- The part clamps a bearing's split outer ring into its housing from below, at the elbow of a robot arm.
- Datum: the bearing's lower face. The outer ring's face runs from 45 to 55 mm diameter; inside it are a rubber seal and the turning inner ring.
- The housing's end face, 55 to 68 mm in diameter, lies 0.2 mm above the datum.
- The surrounding bore in the link is 68 mm.
- A belt flange 41 mm across turns in the middle, down to 3.5 mm below the datum.
- The belt itself passes underneath, with its upper edge 4 mm below the datum.
- Belt pull tips the bearing with up to 20 N m, which tries to lift the ring off its seat.
- The joint is closed and dry, at 5 to 30 °C.
- Needed: two per robot, 600 a year.

With a belt running 4 mm under the bearing, the clamp has to be flat. I turn a plain ring from 6061-T6, 3 mm thick, so the belt passes 1 mm below it. Six M2.5 countersunk screws lie flush, since a raised head would reach the belt.

The 48 mm bore bears on the outer ring only. It stays 1.5 mm clear of the seal all round and 3.5 mm from the turning belt flange. The outside is 67.5 mm, which drops freely into the link's bore; the screws locate the ring well enough, as it centres nothing.

The bearing stands 0.2 mm proud of its housing. The screws therefore pull the retainer against the bearing before it can touch the housing, and the two halves of the split ring are pressed together.

The screws stand on a 60 mm circle. Tipping loads the worst of them with 2 × 20 / (6 × 0.03) = 222 N, or about 65 MPa in an M2.5 thread.

CAD program (CadQuery, mm):

```python
"""Elbow retainer. Its lower face, with the countersinks, lies on z = 0; the bearing's lower face, the datum, is at z = 3."""

import cadquery as cq

ELBOW_SPIGOT_D = 68
RETAINER_T = 3
RETAINER_BOLTS = 60
ELBOW_ABUTMENT = (35, 48)
METRIC = {2: (2.4, 0.4, 3.8, 1.5), 2.5: (2.9, 0.45, 4.5, 2), 3: (3.4, 0.5, 5.5, 2.5), 4: (4.5, 0.7, 7, 3), 5: (5.5, 0.8, 8.5, 4), 6: (6.6, 1, 10, 5), 8: (9, 1.25, 13, 6)}


def countersink(places, m):
    return places.cskHole(METRIC[m][0], 2 * 1.12 * m, 90)


retainer = (
    cq.Workplane("XY")
    .circle((ELBOW_SPIGOT_D - 0.5) / 2)
    .circle(ELBOW_ABUTMENT[1] / 2)
    .extrude(RETAINER_T)
)
RETAINER_SCREWS = retainer.faces("<Z").workplane(origin=(0, 0, 0)).polarArray(RETAINER_BOLTS / 2, 30, 360, 6)
retainer = countersink(RETAINER_SCREWS, 2.5)

result = retainer
```
